Some pieces of a toy robot have round holes and others have cross-shaped ones, and this connector joins the two kinds. From the seam between the pieces, one side offers a 4.9 mm round hole that ends at 7.9 mm, with a recess 6.0 mm across and 0.9 mm deep at each end. The other offers a cross hole, also ending at 7.9 mm, 4.8 mm over two tips and 4.72 mm over the other two, with arms 1.88 mm wide and no recess. The piece on the cross side must not turn on the connector. In the legs it carries up to 26 N across the seam. It goes in and out by hand, and stays in the round hole against a light pull. We use 18 a robot, 900,000 a year.

One end must snap and the other must key, so each gets its own shape on one acetal moulding. Acetal springs for the first and slides into the second.

The round end is a slotted tube with a 4.85 mm shank, a 4.94 mm friction band and two 5.5 mm lips that catch behind the far recess. Its collar, 5.8 × 0.8 mm, lies wholly on this side of the seam, because the cross hole has no recess to take one.

The other end is a cross axle 7.8 mm long, 4.75 mm over the tips with 1.85 mm arms. Two tips of the hole squeeze it by 0.03 mm, and the rest is free. A 0.4 mm chamfer starts it.

The cross has about 14 mm² at the seam, so 26 N makes 1.9 MPa. The collar is solid there, as the bore stops short of it. The mould's halves form the window and lips, and one slide forms the bore.

The model, in build123d:

```python
"""Axle pin."""

import math
from functools import cache
from build123d import *

PITCH = 8
GAP = 0.2  # between neighbours
MODULE = PITCH - GAP
HOLE_D = 4.9
DRAFT = 0.6
LEAN = math.tan(math.radians(DRAFT))
LEAD_IN = 0.3
AXLE_D = 4.75
CROSS_D = 4.8  # over the tips of a cross hole
CROSS_GRIP = 4.72  # over the two tips that alone grip the axle, so that the hub springs and a finger pushes it on
AXLE_ARM, CROSS_ARM = 1.85, 1.88
FLANGE_D, FLANGE_T = 5.8, 0.8
SHANK_D, SMOOTH_D = 4.85, 4.7
FRICTION_D, FRICTION_L = 4.94, 3.0  # a band in the middle of each module, where the pin springs
PIN_BORE = 3.1
LIP_D, LIP_W, LIP_RAMP = 5.5, 2.4, 40  # the ramp that lets a lip out again, in degrees
LIP_FOOT, LIP_END, PIN_TIP = 1.0, 0.55, 0.1  # back from the end of the pin's last module
WINDOW_W, WINDOW_L, SLOT_W = 2.2, 6.0, 1.2  # through each module, and on to the tip
CUT = Mode.SUBTRACT


@cache
def cross_section(tips=CROSS_D, arm=CROSS_ARM, grip=CROSS_GRIP):
    with BuildSketch() as cross:
        Rectangle(PITCH, arm)
        Circle(grip / 2, mode=Mode.INTERSECT)
        Rectangle(arm, PITCH)
        Circle(tips / 2, mode=Mode.INTERSECT)
    return cross.sketch


@cache
def cross_shaft(length):
    """A cross axle along x, chamfered at both ends."""
    tip, end = AXLE_D / 2, length / 2
    with BuildPart() as shaft:
        extrude(Plane.YZ * cross_section(AXLE_D, AXLE_ARM, AXLE_D), amount=end, both=True)
        with BuildSketch():
            with Locations((end, tip), (-end, tip)):
                Rectangle(2 * LEAD_IN, 2 * LEAD_IN, rotation=45)
        revolve(axis=Axis.X, mode=CUT)
    return shaft.part


@cache
def prong(modules, friction=True):
    """One side of a pin, from its collar toward +x: a tube with a window through each module, so that its two halves spring.
    The last window runs out in a slit; the lips there catch behind a hole's step, and their ramps let them out at a pull."""
    end, shank, tip, lip, bore = modules * PITCH, (SHANK_D if friction else SMOOTH_D) / 2, SMOOTH_D / 2, LIP_D / 2, PIN_BORE / 2
    middles = [((k + 0.5) * PITCH, 0) for k in range(modules)]
    ramp = 1 / math.tan(math.radians(LIP_RAMP))
    foot, crest = (end - LIP_FOOT + (radius - HOLE_D / 2) * ramp for radius in (shank, lip))
    with BuildPart() as side:
        with BuildSketch():
            Polygon((0, 0), (FLANGE_T, 0), (FLANGE_T, bore - end * LEAN), (end - PIN_TIP, bore), (end - PIN_TIP, tip), (foot, shank), (FLANGE_T, shank),
                    (FLANGE_T, FLANGE_D / 2), (0, FLANGE_D / 2), align=None)
            if friction:
                with Locations(*middles), Locations((0, shank)):
                    Trapezoid(FRICTION_L + 2 * LEAD_IN, FRICTION_D / 2 - shank, math.degrees(math.atan2(FRICTION_D / 2 - shank, LEAD_IN)), align=(Align.CENTER, Align.MIN))
        revolve(axis=Axis.X)
        with BuildPart():  # a lip on each half
            with BuildSketch():
                Polygon((end - PIN_TIP, tip), (end - LIP_END, lip), (crest, lip), (foot, shank), align=None)
            revolve(axis=Axis.X)
            Box(2 * end, PITCH, LIP_W, mode=Mode.INTERSECT)
        with BuildSketch():
            with Locations(*middles):
                SlotOverall(WINDOW_L, WINDOW_W)
            with Locations((end, 0)):
                Rectangle(PITCH, SLOT_W)
        extrude(amount=PITCH / 2, both=True, mode=CUT)
    return side.part


length = MODULE

with BuildPart() as part:
    add(prong(1), rotation=(0, 0, 180))
    with Locations(((length - FLANGE_T) / 2, 0)):
        add(cross_shaft(length + FLANGE_T))

result = part.part
```
